This panel closes the underside of a six-drawer dresser and carries the upright divider between its two columns of drawers. Datum: the middle of the panel's lower front edge; x to the right, y to the rear, z up.

- Side panels: inner faces at x = ±582, lower edges at z = 0.
- Divider: stands on the panel at x = 0, from y = 21.5 to 371.5.
- Apron: a beech strip under the panel, y = 0 to 25, x = ±562.
- Back: its 6 mm flange covers the rear edge from y = 394.
- Bead: glued to the front edge, y = -6 to 0, z = 0 to 18.
- Leg shoulders: bear from below outside x = ±562.
- The lowest drawer fronts start at z = 20.
- Load: up to 1,200 N near the front of the divider's foot.
- Bedroom air, 35 to 65 % humidity; gloss paint.
- 120 a year.

The panel is wide and is glued on all sides, so it mustn't swell and shrink: 18 mm MDF, sawn to 1,164 x 394, drilled and painted. That leaves 2 mm below the drawer fronts. Glue on gloss paint would hold only to the paint, so all four edges stay bare, and so do the 25 mm strips under the divider and over the apron.

Alone it can't carry the divider. Over 1,124 mm, 1,200 N would bend it 1,200 x 1,124³ / (48 x 2,700 x 191,500), nearly 70 mm. So it is tied to its stiffer neighbours. Four countersunk holes at y = 12.5 take 4 x 35 screws, which reach 17 mm into the apron, and glue makes the two one section. Four pilots in the rear edge take the back's screws.

Three 8 mm dowels locate the divider and three more each side. Holes are 12 deep in the face and 20 deep in the end edges. With 12 mm holes opposite the edges, a 30 mm dowel has 2 mm left for glue.

The part in OpenSCAD (millimetres):

```openscad
// Bottom.

$fn = 96;

WIDTH = 1200;
DEPTH = 400;
BOARD = 18;
INNER = WIDTH / 2 - BOARD;
APRON_T = 25;
APRON_SCREWS = [-500, -170, 170, 500];
DOWEL_YS = [60, 188, 316];
FACE_BORE = 12;
EDGE_BORE = 20;
FLANGE_T = 6;
SIDE_D = DEPTH - FLANGE_T;
BACK_XS = [-480, -160, 160, 480];
CASE_SCREW = [4, 35];
BACK_SCREW = [3, 20];
CLEAR = [[3, 3.2], [4, 4.5], [5, 5.5]];
PILOT = [[3, 2], [4, 2.8], [5, 3.5], [6, 4.2]];
DOWEL_D = 8;  // diameter, and the drill's
BOTH = [-1, 1];
APRON_Y = APRON_T / 2;
eps = 0.01;

// Through hole with a 90 degree countersink, its head at z = BOARD
module csk_hole(screw_d) {
    translate([0, 0, -eps])
        cylinder(h = BOARD + 2 * eps, d = lookup(screw_d, CLEAR));
    translate([0, 0, BOARD - screw_d])
        cylinder(h = screw_d + eps, r1 = 0, r2 = screw_d + eps);
}

difference() {
    translate([-INNER, 0, 0])
        cube([2 * INNER, SIDE_D, BOARD]);

    // Dowel holes in the top face and in both ends
    for (y = DOWEL_YS) {
        translate([0, y, BOARD - FACE_BORE])
            cylinder(h = FACE_BORE + eps, d = DOWEL_D);
        for (s = BOTH)
            translate([s * (INNER + eps), y, BOARD / 2])
                rotate([0, -s * 90, 0])
                    cylinder(h = EDGE_BORE + eps, d = DOWEL_D);
    }

    // Countersunk holes for the apron screws
    for (x = APRON_SCREWS)
        translate([x, APRON_Y, 0])
            csk_hole(CASE_SCREW[0]);

    // Pilot holes for the back's screws, which first pass through the flange
    for (x = BACK_XS)
        translate([x, SIDE_D + eps, BOARD / 2])
            rotate([90, 0, 0])
                cylinder(h = BACK_SCREW[1] - FLANGE_T + eps, d = lookup(BACK_SCREW[0], PILOT));
}
```
